Output member of a planetary gearbox: it gathers the push of three planets and turns the machine. Heights from the face behind which the planets run; plus is toward the output.

- Planets 23.2 mm across, 20 wide, with 0.5 mm washers on both sides and 0.2 play, on 8.02 mm pins at 18 mm radius. Ring teeth surround them at 56.4 mm.
- A 7 mm plate, 50 mm across, with a 24 mm bore, holds the pins' rear ends and fastens to this part. Its rim carries the output's rear bearing, 50 x 65 x 7, from -28.2 to -21.2; this part is the shoulder for the inner ring.
- The 16 mm sun ends at 0.8.
- Bearing 25 x 47 x 12 from 10.3, then a 0.5 shim and a 1.2 circlip. A fixed spigot starts at 6.8.
- Seal lip, for a 25 mm shaft, between 24.5 and 29.5.
- Shaft end 20 h7 from 30.8 to 66.8; key 6 x 28; M6 end thread.

Loads: 90 N m, 225 in an emergency stop; 400 N radial and 420 axial at the shaft end's middle. 2,000 a year.

One piece from planets to key leaves no joint between carrier and shaft. It is forged in 42CrMo4: from 52 mm bar, the shank alone would cost about 105 cm³ of chips. At 90 N m the 20 mm end sees 57 MPa in torsion, before the keyway's notch.

A 6 mm flange takes the pins in 5 mm deep seats, with smaller holes behind to knock them out. Milled pockets of 12.5 mm radius clear the planets by 0.9 mm. They leave three posts, 21.2 mm long, which carry the plate on M4 screws and spring pins. A recess, 18 mm wide and 2 deep, gives the sun's tip 1.2 mm of room.

The journal is 25.01 mm, with a relief for the grinding wheel at its shoulder. The seal's track beyond it is 24.94 mm, so the bearing passes over without scratching it.

CAD program (CadQuery, mm):

```python
"""Carrier shaft.

Names that end in _X are stations from the gearbox's motor face; the brief's datum, z = 0 here, lies at CARRIER_X.
"""

import math
import cadquery as cq

LEAD = 0.3  # lead-in of small seats and holes
SLIP = 0.03  # between the seal's track and the bearing's bore, on each side
PRESS = 0.02  # the keyway is so much narrower than its key
SEAT_FIT = 0.01  # the interference of the bearing's inner ring on its journal
PITCH = {3: 0.5, 4: 0.7, 5: 0.8, 6: 1.0}
RUN_OUT = 2.5  # pitches of tap hole below a blind thread
POINT = 140  # angle of the drills' points
MODULE = 0.8
SUN_TEETH, PLANET_TEETH, PLANETS = 18, 27, 3
ORBIT = MODULE * (SUN_TEETH + PLANET_TEETH) / 2
PLANET_W = 20
MAIN_BEARING = (25, 47, 12, 10, 6.35, 0.5)  # 6005-2RS C3, in front of the planets: it locates the output
WASHER = (8, 16, 0.5)  # on each side of a planet
SHIM = (25, 35, 0.5)  # DIN 988, chosen to close the gap between the main bearing's inner ring and its circlip
PLATE_PIN = (3, 12)
SHAFT_CLIP = (1.2, 23.9, 3, 4.4, 2, 4.2)  # DIN 471, 25
GROOVE_PLAY = 0.1  # a groove is so much wider than its ring
BARREL_X, BARREL_L = 44, 45
SCREW = 4
CAP_X, CAP_L = BARREL_X + BARREL_L, 15
PILOT_L = 3
MAIN_BEARING_X = 87.5
SHIM_X = MAIN_BEARING_X + MAIN_BEARING[2]
JOURNAL_D = MAIN_BEARING[0] + SEAT_FIT
TRACK_D = MAIN_BEARING[0] - 2 * SLIP  # the seal's track, within 25 h11: the bearing passes over it without touching
COLLAR_PROUD, COLLAR_R = 1, 0.5  # the track stands out of the pilot
SHAFT_D, SHAFT_L, TIP_R = 20, 36, 1  # h7
KEY_W = 6
KEY_L = 28
KEY_FROM_TIP = 4
KEYWAY_W, KEYWAY_DEPTH = KEY_W - PRESS, 3.5  # DIN 6885, P9
CENTRE_THREAD, CENTRE_THREAD_L, CENTRE_MOUTH = 6, 16, 9.6  # thread and 60 degree mouth of DIN 332 D
CARRIER_D, FLANGE_T, SHOULDER_D, SHOULDER_L, SHOULDER_R = 52, 6, 30, 4.3, 0.5
CARRIER_BORE, POCKET_R, POST_R = 24, 12.5, 1  # three posts stand between the planets' pockets
PLANET_PLAY = 0.2  # end play between the washers
WINDOW = PLANET_W + 2 * WASHER[2] + PLANET_PLAY
SUN_ROOM_D, SUN_ROOM_L = 18, 2
PIN_D = 8
PIN_IN = 5
KNOCK_OUT_D = 4.5
RELIEF_D, RELIEF_W, RELIEF_R = 23.9, 2.5, 0.5  # run-out for the grinding wheel at the shoulder
POST_PCD, POST_THREAD_L, POST_ANGLE = 38, 10.5, 180 / PLANETS
POST_PIN_PCD, POST_PIN_ANGLE = 43, POST_ANGLE + 16  # a spring pin beside each screw takes the plate's share of the torque
POST_PIN_DEPTH = 6
CARRIER_X = MAIN_BEARING_X - SHOULDER_L - FLANGE_T  # the face behind which the planets run
TRACK_END_Z = CAP_X + CAP_L + PILOT_L + COLLAR_PROUD - CARRIER_X
TIP_Z = TRACK_END_Z + SHAFT_L
KEY_Z = TIP_Z - KEY_FROM_TIP - KEY_L / 2
SHAFT_GROOVE_Z = SHIM_X + SHIM[2] - GROOVE_PLAY - CARRIER_X


def rims(piece, *places):
    """The circular edges about the axis at these (diameter, height)."""
    return piece.edges("%CIRCLE").filter(
        lambda e: any(
            abs(e.radius() - d / 2) < 1e-4 and (e.Center() - cq.Vector(0, 0, z)).Length < 1e-4
            for d, z in places
        )
    )


def plain_hole(d, depth, mouth=0):
    """The tool for a flat-bottomed hole below the origin, with a chamfered mouth."""
    hole = cq.Workplane("XY").circle(d / 2).extrude(-depth)
    if mouth:
        cone = cq.Solid.makeCone(d / 2 + mouth, d / 2, mouth, cq.Vector(0, 0, 0), cq.Vector(0, 0, -1))
        hole = hole.union(cq.Workplane(obj=cone))
    return hole


def point_length(d):
    return d / 2 / math.tan(math.radians(POINT / 2))


def drilled_hole(d, depth, mouth=0):
    point = cq.Solid.makeCone(d / 2, 0, point_length(d), cq.Vector(0, 0, -depth), cq.Vector(0, 0, -1))
    return plain_hole(d, depth, mouth).union(cq.Workplane(obj=point))


def tapped_hole(d, depth):
    return drilled_hole(d - PITCH[d], depth + RUN_OUT * PITCH[d]).union(plain_hole(d, depth, LEAD))


def from_motor_side(hole, z, radius, angle=0):
    """One hole per planet, going in from a face that looks toward the motor."""
    tool = hole.rotate((0, 0, 0), (1, 0, 0), 180).val()
    return (
        cq.Workplane("XY", origin=(0, 0, z))
        .polarArray(radius, angle, 360, PLANETS)
        .eachpoint(lambda loc: tool.moved(loc), True)
    )


shoulder_z = FLANGE_T + SHOULDER_L
relief_end_z = shoulder_z + RELIEF_W
clip_end_z = SHAFT_GROOVE_Z + SHAFT_CLIP[0] + GROOVE_PLAY

carrier = (
    cq.Workplane("XZ")
    .polyline([
        (SUN_ROOM_D / 2, 0),
        (CARRIER_D / 2, 0),
        (CARRIER_D / 2, FLANGE_T),
        (SHOULDER_D / 2, FLANGE_T),
        (SHOULDER_D / 2, shoulder_z),
        (RELIEF_D / 2, shoulder_z),
        (RELIEF_D / 2, relief_end_z),
        (JOURNAL_D / 2, relief_end_z),
        (JOURNAL_D / 2, SHAFT_GROOVE_Z),
        (SHAFT_CLIP[1] / 2, SHAFT_GROOVE_Z),
        (SHAFT_CLIP[1] / 2, clip_end_z),
        (TRACK_D / 2, clip_end_z),
        (TRACK_D / 2, TRACK_END_Z),
        (SHAFT_D / 2, TRACK_END_Z),
        (SHAFT_D / 2, TIP_Z),
        (0, TIP_Z),
        (0, SUN_ROOM_L),
        (SUN_ROOM_D / 2, SUN_ROOM_L),
    ])
    .close()
    .revolve(360, (0, 0, 0), (0, 1, 0))
)
carrier = rims(carrier, (TRACK_D, TRACK_END_Z), (SHAFT_D, TRACK_END_Z)).fillet(COLLAR_R)
carrier = rims(carrier, (SHAFT_D, TIP_Z)).fillet(TIP_R)
carrier = rims(carrier, (SHOULDER_D, FLANGE_T)).fillet(SHOULDER_R)
carrier = rims(carrier, (RELIEF_D, shoulder_z), (RELIEF_D, relief_end_z)).fillet(RELIEF_R)
carrier = rims(carrier, (CARRIER_D, FLANGE_T)).chamfer(LEAD)

# What the planets' pockets leave of the carrier's ring.
pockets = cq.Workplane("XY").polarArray(ORBIT, 0, 360, PLANETS).circle(POCKET_R).extrude(-WINDOW)
posts = (
    cq.Workplane("XY")
    .circle(CARRIER_D / 2)
    .circle(CARRIER_BORE / 2)
    .extrude(-WINDOW)
    .cut(pockets)
    .edges("|Z")
    .fillet(POST_R)
)
carrier = carrier.union(posts)

pin_hole = plain_hole(KNOCK_OUT_D, FLANGE_T).union(plain_hole(PIN_D, PIN_IN, LEAD))
carrier = carrier.cut(from_motor_side(pin_hole, 0, ORBIT))
carrier = carrier.cut(
    from_motor_side(tapped_hole(SCREW, POST_THREAD_L), -WINDOW, POST_PCD / 2, POST_ANGLE)
)
carrier = carrier.cut(
    from_motor_side(drilled_hole(PLATE_PIN[0], POST_PIN_DEPTH, LEAD), -WINDOW, POST_PIN_PCD / 2, POST_PIN_ANGLE)
)

centre = cq.Solid.makeCone(
    CENTRE_MOUTH / 2, 0, CENTRE_MOUTH / 2 * math.sqrt(3), cq.Vector(0, 0, TIP_Z), cq.Vector(0, 0, -1)
)  # 60 degree centre
carrier = carrier.cut(tapped_hole(CENTRE_THREAD, CENTRE_THREAD_L).translate((0, 0, TIP_Z)))
carrier = carrier.cut(cq.Workplane(obj=centre))

keyway = (
    cq.Workplane(cq.Plane(origin=(-SHAFT_D / 2, 0, KEY_Z), xDir=(0, 0, 1), normal=(1, 0, 0)))
    .slot2D(KEY_L, KEYWAY_W)
    .extrude(KEYWAY_DEPTH)
)
carrier = carrier.cut(keyway)

result = carrier
```
